A floor-cleaning robot has a spinning laser scanner on its deck. This part roofs it over and must let it see out nearly all round. Heights are from the floor, radii from the scanner's axis.

- Scanner head: radius 31.5, top at 95 mm; its beams pass between 82.5 and 90.5 mm.
- Below stands a fixed ring of 40.4 mm radius, whose sill is at 82.5 mm. Four 5 mm posts rise from it to 84.7 mm, at radius 37.3 and at 37, 143, 217 and 323 degrees. They have through holes for 2.2 mm thread-forming screws, put in from below.
- The top may not lie above 103 mm.
- If the robot wedges itself under furniture, the drive can push with 50 N sideways.
- Indoor use, visible from above; 300,000 a year.

The scanner needs an open band, so the roof stands on four slim posts and has no wall below 91.5 mm. That leaves a window 9 mm high above the sill. Each post's outer face is about 5.6 mm wide at 40 mm radius and hides some 8 degrees, so about nine tenths of the view is free.

I mould it in PC-ABS, which takes knocks and gives a clean visible face. It parts at the rim, and posts and screw holes all point down, so the tool needs no slides. The roof is 2.6 mm thick and its underside clears the head by 2.75 mm; the top ends at 100.35 mm.

Shared by four posts, 50 N is 12.5 N each. Over their free 6.8 mm that bends a 5 mm post with its 1.75 mm hole to about 7 MPa, which is little for this plastic. The posts flare at their roots, which rounds the window's corners.

CAD program (CadQuery, mm):

```python
"""Turret cap."""

from math import cos, radians, sin, tan
import cadquery as cq

WALL = 2
SMALL_PILOT = 1.75
HEIGHT = 100.35
CAP_R = 40.5
CAP_RIM = 91.5
POST_R, POST_D, POST_ANGLES, SILL, TURRET_CORNER = 37.3, 5, (37, 143, 217, 323), 82.5, 2.2
POST_FOOT = SILL + TURRET_CORNER


def polar(r, angle, centre=(0, 0)):
    return centre[0] + r * cos(radians(angle)), centre[1] + r * sin(radians(angle))


def turned(profile):
    """Revolves a profile of (r, z) about the upright axis."""
    return cq.Workplane("XZ").polyline(profile).close().revolve(360, (0, 0, 0), (0, 1, 0))


def placed(body, places):
    """Copies of a body at each place."""
    return cq.Workplane("XY").pushPoints(places).eachpoint(lambda loc: body.val().moved(loc))


def post(places, d, z0, z1, draft=0.6):
    """Round posts from z0, of diameter d at their free end z1."""
    root_r = d / 2 + abs(z1 - z0) * tan(radians(draft))
    return placed(turned([(0, z0), (root_r, z0), (d / 2, z1), (0, z1)]), places)


def pilot(places, d, z0, z1, draft=0):
    """Cored holes for screws and pins, with a lead-in at their mouth z0."""
    lead = 0.3 if z1 > z0 else -0.3
    end_r = d / 2 - abs(z1 - z0) * tan(radians(draft))
    return placed(turned([(0, z0), (d / 2 + 0.3, z0), (d / 2, z0 + lead), (end_r, z1), (0, z1)]), places)


def pillars(root, end):
    """The faces of the turret's pillars, flush with its wall; they flare at their root, which rounds the corners of its windows."""
    half, corner, sunk = POST_D / 2 + 0.3, TURRET_CORNER - 0.1, root + 0.1
    flank = [(half, end), (half + 0.1, sunk), (half + corner + 0.5, sunk), (half + corner + 0.5, root + 1)]
    points = [*flank, *[(-y, z) for y, z in flank[::-1]]]
    section = (
        cq.Sketch()
        .polygon([*points, points[0]])
        .vertices(cq.selectors.BoxSelector((-half - 1, sunk - 0.5, -1), (half + 1, sunk + 0.5, 1)))
        .fillet(corner)
        .reset()
    )
    side = cq.Workplane("YZ", origin=(POST_R - 2, 0, 0)).placeSketch(section).extrude(CAP_R - POST_R + 4)
    outer_end = CAP_R - (CAP_RIM - end) * 0.015
    wall = turned([(CAP_R - WALL, root), (CAP_R, root), (outer_end, end), (CAP_R - WALL + 0.1, end)])
    return [wall.intersect(side.rotate((0, 0, 0), (0, 0, 1), angle)) for angle in POST_ANGLES]


posts = [polar(POST_R, angle) for angle in POST_ANGLES]

profile = (
    cq.Sketch()
    .polygon([
        (0, HEIGHT), (CAP_R - 2.2, HEIGHT), (CAP_R - 0.2, HEIGHT - 1.6), (CAP_R, CAP_RIM), (CAP_R - WALL, CAP_RIM),
        (CAP_R - WALL - 0.2, HEIGHT - 3.2), (CAP_R - 3, HEIGHT - 2.6), (0, HEIGHT - 2.6), (0, HEIGHT),
    ])
    .vertices(cq.selectors.BoxSelector((CAP_R - 3, HEIGHT - 2, -1), (CAP_R + 1, HEIGHT + 1, 1)))
    .fillet(1)
    .reset()
)
cap = cq.Workplane("XZ").placeSketch(profile).revolve(360, (0, 0, 0), (0, 1, 0))
cap = cap.union(post(posts, POST_D, HEIGHT - WALL, POST_FOOT))
for pillar in pillars(CAP_RIM, POST_FOOT):
    cap = cap.union(pillar)
cap = cap.cut(pilot(posts, SMALL_PILOT, POST_FOOT, HEIGHT - 3, 0.55))

result = cap
```
